This plate joins a robot's base to its tower. Positions are from the robot's vertical axis, in mm; the front is −y.

- Below: four posts with M6 threads at (±100, ±62).
- Above: four 20 × 20 slotted profiles with M6 threads at (±127, ±70). Each must be kept from twisting by its outer slot, 6.2 wide.
- Five M4 screws from above hold the covers, at radius 205, at ±34°, ±108° and 180° from the front.
- A computer on top: M4 at (±64, ±35).
- Three sensor brackets below: pairs of M3 screws 18 apart, at radius 170, at 0° and ±24° from the front.
- Two cable bundles rise at (±105, 114), in bushings for 26 mm holes.
- A plastic cover lies on it, flat inside to radius 235.
- Worst load: 100 N pushed against the tower, 0.69 m above the plate.
- 200 a year; the robot is lifted by hand, so weight counts.

Everything here is a hole in a flat sheet, so I laser-cut a disc from 3 mm 5052 aluminium. At a radius of 232 mm it fills the flat inside of the cover, supports it all round and takes the outermost screws with room to spare.

The push gives 69 N m. Over profiles 140 mm apart, two a side, that is 246 N each, acting 28 mm from the nearest post. On a strip 50 mm wide the bending stress is 246 × 28 / 75 = 92 MPa, about half the yield strength.

Cover and computer screws come from above, where nobody can hold a nut, so their holes are 5.4 mm for self-clinching M4 nuts. Posts and profiles get 6.6 mm clearance holes.

One screw wouldn't stop a profile from turning. Beside each I put a 6 mm dowel, 9 mm further out, which stands in the outer slot. Its seat is reamed to 5.98 mm after cutting, since a laser edge is too rough for a press fit.

CAD program (OpenSCAD, mm):

```openscad
// Upper plate.

$fn = 96;

CLEAR_3 = 3.4;  // clearance holes, ISO 273
CLEAR_6 = 6.6;
CLINCH_HOLE_4 = 5.4;
GROMMET_HOLE = 26;  // its bushing passes USB, RJ45 and VH plugs
WELL_R = 205;
WELL_ANGLES = [34, -34, 108, -108, 180];  // from the front
SCANNER_R = 221;
SCANNER_ANGLES = [0, 24, -24];
SCANNER_FOOT = [9, 51];
POST_X = 100;
POST_Y = 62;
UPPER_T = 3;
UPPER_R = 232;
TRUNK_X = 105;  // where the two cable trunks rise
TRUNK_Y = 114;
COMPUTER_HOLES = [128, 70];
UPRIGHT_X = 127;
UPRIGHT_Y = 70;
DOWEL_D = 6;
DOWEL_OUT = 9;
DOWEL_SEAT = DOWEL_D - 0.02;  // reamed, for a press fit
SIDES = [1, -1];

module four(x, y) {
    for (i = SIDES, j = SIDES)
        translate([i * x, j * y]) children();
}

module pattern(size) {
    four(size[0] / 2, size[1] / 2) children();
}

module well_at(angle) {
    rotate(angle) translate([0, -WELL_R]) children();
}

module scanner_holes() {
    for (angle = SCANNER_ANGLES, side = SIDES)
        rotate(angle)
            translate([side * SCANNER_FOOT[0], SCANNER_FOOT[1] - SCANNER_R])
                circle(d = CLEAR_3);
}

linear_extrude(UPPER_T)
    difference() {
        circle(UPPER_R, $fn = 360);

        four(POST_X, POST_Y) circle(d = CLEAR_6);
        four(UPRIGHT_X, UPRIGHT_Y) circle(d = CLEAR_6);
        four(UPRIGHT_X + DOWEL_OUT, UPRIGHT_Y) circle(d = DOWEL_SEAT);
        scanner_holes();
        for (side = SIDES)
            translate([side * TRUNK_X, TRUNK_Y]) circle(d = GROMMET_HOLE);
        for (angle = WELL_ANGLES)
            well_at(angle) circle(d = CLINCH_HOLE_4);
        pattern(COMPUTER_HOLES) circle(d = CLINCH_HOLE_4);
    }
```
